- Clamps the upper edge of a 2 mm rubber skirt to the outside of a chip conveyor's discharge head. There is one on each side.
- Datum: the head's front edge and the casing's underside.
- The side plate is 3 thick. Its lower edge is 20 below the underside and ends 305 back.
- Three 6.6 holes in plate and skirt lie 10 below the underside, at 64, 170 and 276 back.
- M6 x 10 screws come from inside the head. Nobody should have to hold a nut outside.
- A second skirt, 2 thick, crosses behind the plate's end. The side skirt covers its edge and must be backed there too.
- The front flap's side flanges reach 20 back.
- Load: clamping the rubber, and knocks from chips. Wet with coolant.
- 400 a year, from a sheet-metal shop.

Rubber held only round its screws would tear at its holes, so a steel strip spreads the clamping along the whole edge. It is laser-cut from 3 mm S235, 274 long and 17 wide.

The strip takes the place of three nuts, as its holes are tapped M6. At a pitch of 1, 3 mm gives three threads, which is enough to squeeze soft rubber. Behind 3 of plate and 2 of skirt, a 10 mm screw has 5 left, so it passes right through the thread.

At 17 wide, centred on the holes, the strip ends 1.5 above the side plate's lower edge, so the rubber is backed by steel over the full width. It starts 33 back, 13 clear of the flap's flanges. It ends at 307, which is 2 past the plate, to press the skirt over the edge of the crossing one.

The part in CadQuery (millimetres):

```python
"""Side strip. The origin is the middle hole, on the face toward the skirt: 170 behind the head's front edge and 10 below the casing's underside. The strips are tapped through, three threads deep: enough for nine times the force that clamps the rubber."""

import cadquery as cq

M6 = 6
PLATE = 3
OUTLET_L = 305
SKIRT_X = 33
SKIRT_T = 2
STRIP_W = 17
SKIRT_L = OUTLET_L + SKIRT_T - SKIRT_X
SIDE_SCREWS = [106 * k for k in (-1, 0, 1)]

result = (
    cq.Workplane("XY")
    .rect(SKIRT_L, STRIP_W)
    .pushPoints([(x, 0) for x in SIDE_SCREWS])
    .circle(M6 / 2)
    .extrude(PLATE)
)
```
